Where a flat lead of three 1.2 mm wires, side by side, leaves a small RC servo, it needs something that stops tugs and sharp bends from reaching the solder joints and keeps grit out of the opening. The opening is a notch 5.4 wide and 2.9 high in an end wall, split across its height between two case parts that close on it. Its upper 1.25 mm lies in a wall 1.5 mm thick, its lower 1.65 mm in one 0.9 mm thick, whose outer face stands 0.15 mm further in. The lead is threaded through before it is soldered. Inside, the case floor lies 2.2 mm below the lead's middle and the circuit board starts 4.5 mm behind the wall, while outside the chassis leaves a space 8 mm wide and 4 mm deep. Make 50,000 a year.

Closing the case can do the clamping if the part is soft, so I mould it in EPDM rubber, which also stands weather and flexing.

The neck is 5.4 wide and 3.2 high in a 2.9 mm notch. The two case parts squeeze it by 0.3 mm, and it passes the squeeze on to the lead. The way through is 3.6 × 1.2 mm, the wires' own size, so the lead still slides in while the part is free. Its outer mouth is flared by 0.3 mm to start the wires.

Flanges of 7.0 × 4.0 × 0.9 mm on both sides of the wall take pull and push, and cover the notch's edges. They bear on the 1.5 mm wall; the 0.9 mm wall below has about 0.6 mm of play between them, and there the squeezed neck alone closes the notch. The inner one clears the floor by 0.2 mm.

Outside, a nose 2.3 mm long tapers at 8°, so it grows softer toward its end and spreads the lead's bend. The part stands out 3.2 mm, within the chassis space.

CAD program (build123d, mm):

```python
"""Strain relief. Along X, which points out of the case; its origin lies at the lead's middle, in the outer face of the 1.5 mm wall."""

from build123d import *

CASE_L = 40.5
LEAD_IN = 0.3
BAY_X1 = 18.75
WIRE_D = 1.2
RELIEF_NECK_W = 5.4
RELIEF_NECK_H = 2.9
RELIEF_SQUEEZE, RELIEF_WAY = 0.3, WIRE_D  # the lead slides in; then the case squeezes the neck, and the neck the lead
RELIEF_FLANGE_W, RELIEF_FLANGE_H, RELIEF_FLANGE_T = 7.0, 4.0, 0.9
RELIEF_NOSE_W, RELIEF_NOSE_H, RELIEF_NOSE_L, RELIEF_NOSE_SLOPE = 6.0, 3.3, 2.3, 8


def relief_way(start, end):
    """The lead's way through the strain relief, flared at the nose, where the lead is pushed in."""
    nose = RELIEF_FLANGE_T + RELIEF_NOSE_L
    with BuildPart() as passage:
        with BuildSketch(Plane.YZ.offset(start)):
            SlotOverall(3 * WIRE_D, RELIEF_WAY)
        extrude(amount=nose - start)
        with BuildSketch(Plane.YZ.offset(nose)) as mouth:
            SlotOverall(3 * WIRE_D + 2 * LEAD_IN, RELIEF_WAY + 2 * LEAD_IN)
        extrude(amount=end - nose)
        extrude(mouth.sketch, amount=-3 * LEAD_IN, taper=30)
    return passage.part


wall = CASE_L / 2 - BAY_X1
with BuildPart() as relief:
    for start in (0, -wall - RELIEF_FLANGE_T):
        with BuildSketch(Plane.YZ.offset(start)):
            RectangleRounded(RELIEF_FLANGE_W, RELIEF_FLANGE_H, 0.8)
        extrude(amount=RELIEF_FLANGE_T)
    fillet(relief.edges().group_by(Axis.X)[-1], 0.35)
    with BuildSketch(Plane.YZ):
        RectangleRounded(RELIEF_NECK_W, RELIEF_NECK_H + RELIEF_SQUEEZE, 0.3)
    extrude(amount=-wall)
    with BuildSketch(Plane.YZ.offset(RELIEF_FLANGE_T)):
        RectangleRounded(RELIEF_NOSE_W, RELIEF_NOSE_H, 0.8)
    extrude(amount=RELIEF_NOSE_L, taper=RELIEF_NOSE_SLOPE)
    fillet(relief.edges().group_by(Axis.X)[-1], 0.25)
    add(relief_way(-5, 5), mode=Mode.SUBTRACT)

result = relief.part
```
